In clean air, a servo motor drives the hollow worm of a grease-filled gearbox. This part joins them; 200 a year. Positions are from the worm's axis, seen from the motor; depths from the housing's face.

- Housing: bore 28.00 mm, with the worm bearing's outer ring 3.5 mm inside, to be held. M4 threads on a 46 mm circle, upper right and lower left.
- Worm: 15 mm across, ends 7 mm outside the face.
- Motor: 40 mm square, pilot 29.98 x 2.5 mm, M4 screws on that circle, upper left and lower right. Its 7.99 mm shaft enters the worm's 8.05 mm bore and must not be forced sideways.
- Seals to hold: lip seal 15 x 23 x 3, O-ring 32 x 1.5.
- Room: 22 mm left, 25 right, 24 up and down.
- Loads: motor torque 0.95 N·m; in a crash the bearing pushes outward with an estimated 380 N.

The adapter centres the motor on the worm, holds the worm's bearing and keeps the grease in. It is milled from 6061-T6 and left bright.

The shaft can float 0.03 mm to each side in the worm. The 27.98 mm spigot and the 30 mm motor recess use up 0.02 mm of that, so both are centred on one bore. The spigot is 3.5 mm long and reaches the bearing.

The plate is 10 mm thick: 7 mm of worm, 2.5 mm of pilot and 0.5 mm between them. The 18 mm bore clears the worm and leaves a shoulder behind the lip seal. A face groove 1.15 mm deep squeezes the O-ring by 23%.

Two screws hold the adapter, with their heads sunk under the motor; a crash pulls each with 380 / 2 = 190 N. Their 8 mm counterbores reach 20.3 mm from the middle, so a 40 mm square would break open at the edge. Hence 43 mm.

The part in FreeCAD (millimetres):

```python
"""Motor adapter. z = 0 is its face on the housing; +z points to the motor."""

import math
import FreeCAD as App
import Part
from FreeCAD import Vector

CLEARANCE = {3: 3.4, 4: 4.5, 5: 5.5}
COUNTERBORE = {3: 6.5, 4: 8, 5: 9.5}
SUNK = {3: 3.3, 4: 4.5, 5: 5.5}  # depth of a counterbore
WORM_BEARING = (15, 28, 7)
BOX_W = 48
HALF = BOX_W / 2
WORM_SEAT = 13.5
INPUT_SEAL, INPUT_SEAL_Z = (15, 23, 3), 1.2  # its back, from the housing's face
ADAPTER_ORING, GLAND_W, GLAND_H = (32, 1.5), 2, 1.15  # it lies in a groove of the adapter's face, squeezed by 23%
ADAPTER_W, ADAPTER_T, ADAPTER_R = 43, 10, 4
ADAPTER_SPIGOT, ADAPTER_BORE = WORM_BEARING[1] - 0.02, 18
MOTOR_PILOT = (30, 2.5)
MOTOR_CIRCLE = 46
CORNER = MOTOR_CIRCLE / 2 * math.cos(math.radians(45))
MOTOR_SCREWS, ADAPTER_SCREWS = [(-CORNER, CORNER), (CORNER, -CORNER)], [(CORNER, CORNER), (-CORNER, -CORNER)]


def cylinder(d, z0, z1, x=0, y=0):
    """An upright cylinder of diameter d from z0 to z1."""
    return Part.makeCylinder(d / 2, z1 - z0, Vector(x, y, z0))


def ring(bore, outside, z0, z1):
    return cylinder(outside, z0, z1).cut(cylinder(bore, z0, z1))


plate = Part.makeBox(ADAPTER_W, ADAPTER_W, ADAPTER_T, Vector(-ADAPTER_W / 2, -ADAPTER_W / 2, 0))
plate = plate.makeFillet(ADAPTER_R, [e for e in plate.Edges if e.BoundBox.ZLength > ADAPTER_T / 2])
spigot, recess = HALF - WORM_SEAT - WORM_BEARING[2], MOTOR_PILOT[1] + 0.3
part = plate.fuse(cylinder(ADAPTER_SPIGOT, -spigot, 0)).removeSplitter()

tools = [
    cylinder(MOTOR_PILOT[0], ADAPTER_T - recess, ADAPTER_T),
    cylinder(ADAPTER_BORE, 0, ADAPTER_T),
    Part.makeCone(INPUT_SEAL[1] / 2 + 0.3, INPUT_SEAL[1] / 2, 0.3, Vector(0, 0, -spigot)),
    cylinder(INPUT_SEAL[1], -spigot + 0.3, INPUT_SEAL_Z),
]
for x, y in ADAPTER_SCREWS:
    tools.append(cylinder(COUNTERBORE[4], ADAPTER_T - SUNK[4], ADAPTER_T, x, y))
    tools.append(cylinder(CLEARANCE[4], 0, ADAPTER_T, x, y))
for x, y in MOTOR_SCREWS:
    tools.append(cylinder(4, 0, ADAPTER_T, x, y))
tools.append(ring(sum(ADAPTER_ORING) - GLAND_W, sum(ADAPTER_ORING) + GLAND_W, 0, GLAND_H))

for tool in tools:
    part = part.cut(tool)

result = part.removeSplitter()
Part.show(result)
```
